Three stepped planets in a robot's hip reducer need a rear support, on 24 mm radius at 0°, 120° and 240°; each runs there in a needle bearing of 12 mm outside diameter and 8 mm length, with up to 2.1 kN sideways. The front carrier, whose rear face is the datum, offers a 30 mm centre bore, M4 threads at 60°, 180° and 300° on a 46 mm circle, and 4 mm hardened pins 25° beyond each thread, which stand out 7 mm. Large planet wheels, 36.6 mm across and on their shafts before the support is screwed down, turn 8.5 mm behind the datum. The fixed ring gear, 56.6 mm inside, ends 0.5 mm ahead of the datum, and a 5 mm cable tube runs through the centre. The surrounding bore is 92.5 mm, the gears run in grease, and 700 supports are needed a year.

The part holds three bearings in line with those of the front carrier and passes their load forward. It is a turned 7075 ring, 63 mm across and 8 mm thick, which uses the full length of the bearings and leaves 0.5 mm to the wheels and to the ring gear.

Its three seats are 11.96 mm, a press fit for the needle cups. A 2 mm spigot centres it in the carrier's 30 mm bore with 0.03 mm of play.

The load tries to turn the plate: 3 × 2.1 kN × 24 mm is about 150 N m. Three pins at 23 mm radius take 2.2 kN each, or 77 MPa on the 7 mm of aluminium that they engage. The M4 screws then only clamp. Their heads are sunk in 7.5 mm counterbores, 0.2 mm below the rear face, which keeps them out of the wheels' level. The wheels don't cover them: the teeth pass 1.7 mm beside the heads, so a key reaches the screws with the wheels in place.

The model, in build123d:

```python
"""Leg carrier plate, drawn about z with the drive's output face at z = 0.
The front carrier's rear face, the datum, is at z = -24.5, and the wheels lie below the plate."""

import math
from types import SimpleNamespace as Sizes
from build123d import *

GAP = 0.5
PLAY = 0.03
BOND = 0.05
LEAD_IN = 0.5
CUP_PRESS = 0.04
BEARING_PRESS = 0.02
PINION_SHIFT = 0.4
METRIC = {  # pitch, clearance hole, cap head, counterbore, hexagon key
    2: (0.4, 2.4, 3.8, 4.3, 1.5), 2.5: (0.45, 2.9, 4.5, 5, 2), 3: (0.5, 3.4, 5.5, 6, 2.5), 4: (0.7, 4.5, 7, 7.5, 3),
    5: (0.8, 5.5, 8.5, 9, 4), 6: (1, 6.6, 10, 10.5, 5), 8: (1.25, 9, 13, 14, 6)}
SUNK_HEAD = 2.24


def one_carrier(d):
    """The gearing's levels where one set of planets, stepped or plain, runs between sun and ring."""
    d.flange = d.race[1] - 1
    d.teeth = (d.flange - GAP, d.flange - GAP - d.width)
    d.post = d.teeth[1] - GAP
    d.pinion_teeth = (d.teeth[0], d.post + PLANET_FLOAT)  # their ends meet the rear needle cup, and keep the wheel off the windings
    d.planets, d.start, d.orbit = PLANETS, 0, d.module * (d.ring - d.pinion) / 2
    d.plate = d.post - d.needle[2]
    d.wheel = (d.plate - GAP, d.plate - GAP - d.wheel_width) if d.stepped else (d.teeth[0], d.post - 1)
    d.cup_seat = d.needle[1] - CUP_PRESS
    d.ring_pin_level = (d.teeth[0] + d.race[1] - d.ring_flange) / 2
    d.ratio = 1 + d.planet / d.sun * d.ring / d.pinion


def shift_sum(module, teeth, distance):
    """The profile shift that puts a pair at a centre distance; teeth is their sum or, inside a ring, their difference."""
    cut = math.radians(20)
    working = math.acos(module * teeth / 2 * math.cos(cut) / distance)
    return round((math.tan(working) - working - math.tan(cut) + cut) * teeth / (2 * math.tan(cut)), 2)


def two_carriers(d):
    """The gearing's levels where two plain stages run in one ring gear: the first stage's carrier turns the second's sun."""
    first, second = d.stages
    for stage in d.stages:
        stage.shift = d.shift - shift_sum(d.module, d.ring - stage.planet, stage.orbit)
        stage.sun_shift = shift_sum(d.module, stage.sun + stage.planet, stage.orbit) - stage.shift
        stage.cup_seat, stage.ratio = stage.needle[1] - stage.press, 1 + d.ring / stage.sun
    d.flange = d.race[1]
    second.floor = d.flange + second.sink  # the planets' pockets break through the bearing's shoulder
    d.teeth = second.teeth = (d.flange - GAP, d.flange - GAP - second.width)
    d.post = d.teeth[1] - GAP
    d.plate = d.post - second.cheek
    first.disc = (d.plate - GAP, d.plate - GAP - first.cheek)
    d.wheel = first.teeth = (first.disc[1] - GAP, first.disc[1] - GAP - first.width)
    d.planets, d.start, d.orbit = second.planets, second.start, second.orbit
    d.first_module, d.sun, d.sun_shift = d.module, first.sun, first.sun_shift
    d.ratio = first.ratio * second.ratio


def drive(face=0, stages=(), output_count=6, **sizes):
    """A drive's sizes, with its levels worked out from the output face down."""
    d = Sizes(face=face, stages=stages, output_count=output_count, **sizes)
    d.spigot, d.seat, race = d.bearing
    d.race = (-GAP - d.lip, -GAP - d.lip - race)
    (two_carriers if stages else one_carrier)(d)
    d.core = (d.wheel[1] - GAP - END_TURNS, d.wheel[1] - GAP - END_TURNS - d.stack)
    d.end = d.core[1] - END_TURNS - 1
    d.length = d.cap - d.end
    d.disc = (d.wheel[1] - 0.7, d.wheel[1] - 0.7 - d.spline)
    d.journals = [d.disc[1] - 1 - k * d.rotor_bearing[2] for k in range(3)]
    d.board = d.end - 0.1
    d.brim = d.end - CAP_BRIM
    d.rotor_seat, d.rotor_journal = d.rotor_bearing[1] - 0.015, d.shaft + 0.008  # N7 and k5
    d.pilot, d.stator_seat = d.spigot + BEARING_PRESS, d.stator + BOND
    d.rim = d.lip + GAP - 0.1
    d.output_size = d.size if d.lip else d.name
    return d


END_TURNS = 2
CAP_BRIM = 4
PLANETS, PLATE_PIN_ANGLE, PLANET_FLOAT = 3, 25, 0.1
LEG = dict(
    size="Leg", od=107, bearing=(70, 86, 8), lip=2, lip_bore=81, hub=76, hollow=True, lands=(26, 11), ring_seat=87,
    stator=94, stack=21, coils=24, rotor=(80, 72), lasting=1 / 4, spline=4, shaft=8, rotor_bearing=(8, 19, 6), encoder=58,
    cap=9.5, floor=2, dome=95, tube=25, cap_screw=(3, 10, 101.5, 6), board_od=88, board_screw=(2.5, 8, 34, 3), window=(34, 33), pad=6,
    output=(6, 16, 46, 6), dowel=(6, 12, 29), mount=(5, 16, 97, 8), wall=6)
HIP = drive(  # 17.9 : 1 on a 14 N m motor gives 240 N m
    **LEG, name="Hip", stepped=True, sun=21, planet=59, sun_shift=0,
    module=0.8, pinion=12, ring=72, shift=PINION_SHIFT, width=12, needle=(8, 12, 8), hexagon=6.7, first_module=0.6, wheel_width=5,
    ring_od=70, ring_flange=8.5, ring_pin=(4, 14, 5), boss=55, pocket=30, plate_od=63, plate_screw=(4, 12, 46), plate_pin=(4, 14))
ORIGIN = Location()
PLANES = {"x": Location(Plane.YZ), "y": Location(Plane.XZ), "z": ORIGIN}


def polar(radius, angle):
    return radius * math.cos(math.radians(angle)), radius * math.sin(math.radians(angle))


def bolt_circle(diameter, count, z=0, flip=False):
    """Places on a circle, half a step off the x axis."""
    return [Pos(*polar(diameter / 2, (k + 0.5) * 360 / count), z) * Rot(180 * flip, 0, 0) for k in range(count)]


def joined_arcs(arcs):
    """A face bounded by arcs (start, middle, end) or points, with straight lines between them."""
    edges = []
    for arc, after in zip(arcs, arcs[1:] + arcs[:1]):
        if len(arc) == 3:
            edges.append(Edge.make_three_point_arc(*arc))
        if (Vector(arc[-1]) - Vector(after[0])).length > 1e-6:
            edges.append(Edge.make_line(arc[-1], after[0]))
    face = Face(Wire(edges))
    return face if face.normal_at().Z > 0 else -face


def outline(*corners):
    """A polygon of corners (x, y) or (x, y, radius)."""
    arcs = []
    for before, corner, after in zip(corners[-1:] + corners[:-1], corners, corners[1:] + corners[:1]):
        p, radius = Vector(corner[:2]), corner[2] if len(corner) > 2 else 0
        a, b = ((Vector(q[:2]) - p).normalized() for q in (before, after))
        half = math.radians(a.get_angle(b)) / 2
        leg, rise = radius / math.tan(half), radius / math.sin(half) - radius
        arcs.append((p + a * leg, p + (a + b).normalized() * rise, p + b * leg) if radius else (p,))
    return joined_arcs(arcs)


def section(points):
    """Radius and z round a turned section, from points (diameter, z) or (diameter, z, chamfer)."""
    corners = [Vector(p[0] / 2, p[1]) for p in points]
    out = []
    for before, p, after, point in zip(corners[-1:] + corners[:-1], corners, corners[1:] + corners[:1], points):
        out += [p + (q - p).normalized() * point[2] for q in (before, after)] if len(point) > 2 else [p]
    return [(p.X, p.Y) for p in out]


def turned(points, places=(ORIGIN,), mode=Mode.ADD):
    """Revolves a section about z, at each place."""
    solid = Solid.revolve(PLANES["y"] * outline(*section(points)), 360, Axis.Z)
    add([place * solid for place in places], mode=mode)


def ring(bore, od, z0, z1, edge=0):
    """The section of a ring or, with no bore, of a pin."""
    broken = (edge,) if edge else ()
    return [(bore, z0), (od, z0, *broken), (od, z1, *broken), (bore, z1)]


def holes(places, diameter, z0, z1):
    turned(ring(0, diameter, z0, z1), places, Mode.SUBTRACT)


def screws(kind, m, length, grip, places):
    """A set of like screws. Each place is where the head bears, with z out of the work; grip is what the screw passes before its thread."""
    return Sizes(kind=kind, m=m, length=length, grip=grip, places=list(places))


def clearance(s, counterbore=0):
    """The holes that a set of screws passes."""
    _, hole, _, wide, _ = METRIC.get(s.m, METRIC[3])
    head = SUNK_HEAD * s.m + 0.1
    top = [(hole, (hole - head) / 2), (head, 0), (0, 0)] if s.kind == "sunk" else [(hole, 0), (wide, 0), (wide, counterbore), (0, counterbore)] if counterbore else [(hole, 0), (0, 0)]
    turned([(0, -s.grip), (hole, -s.grip), *top], s.places, Mode.SUBTRACT)


def plate_screws(d):
    m, length, circle = d.plate_screw
    grip = d.needle[2] - m - 0.2
    return screws("cap", m, length, grip, bolt_circle(circle, PLANETS, d.post - grip, flip=True))


def planet_angles(d):
    return [d.start + k * 360 / d.planets for k in range(d.planets)]


def planet_places(d):
    return [Rot(0, 0, angle) * Pos(d.orbit, 0, 0) for angle in planet_angles(d)]


def plate_pin_places(d):
    """A pin beside each of the plate's screws, half in the carrier's post: the pins take the planets' thrust."""
    return [Rot(0, 0, PLATE_PIN_ANGLE) * place for place in bolt_circle(d.plate_screw[2], PLANETS, d.post)]


def plate_section(d):
    return [(d.pocket - 6, d.plate), (d.plate_od, d.plate, LEAD_IN), (d.plate_od, d.post), (d.pocket - PLAY, d.post), (d.pocket - PLAY, d.post + 2, 0.4), (d.pocket - 6, d.post + 2)]


d = HIP

with BuildPart() as part:
    turned(plate_section(d))
    holes(planet_places(d), d.cup_seat, d.plate, d.post)
    clearance(plate_screws(d), d.needle[2])
    holes(plate_pin_places(d), d.plate_pin[0] + PLAY, -d.needle[2], 0)

result = part.part
```
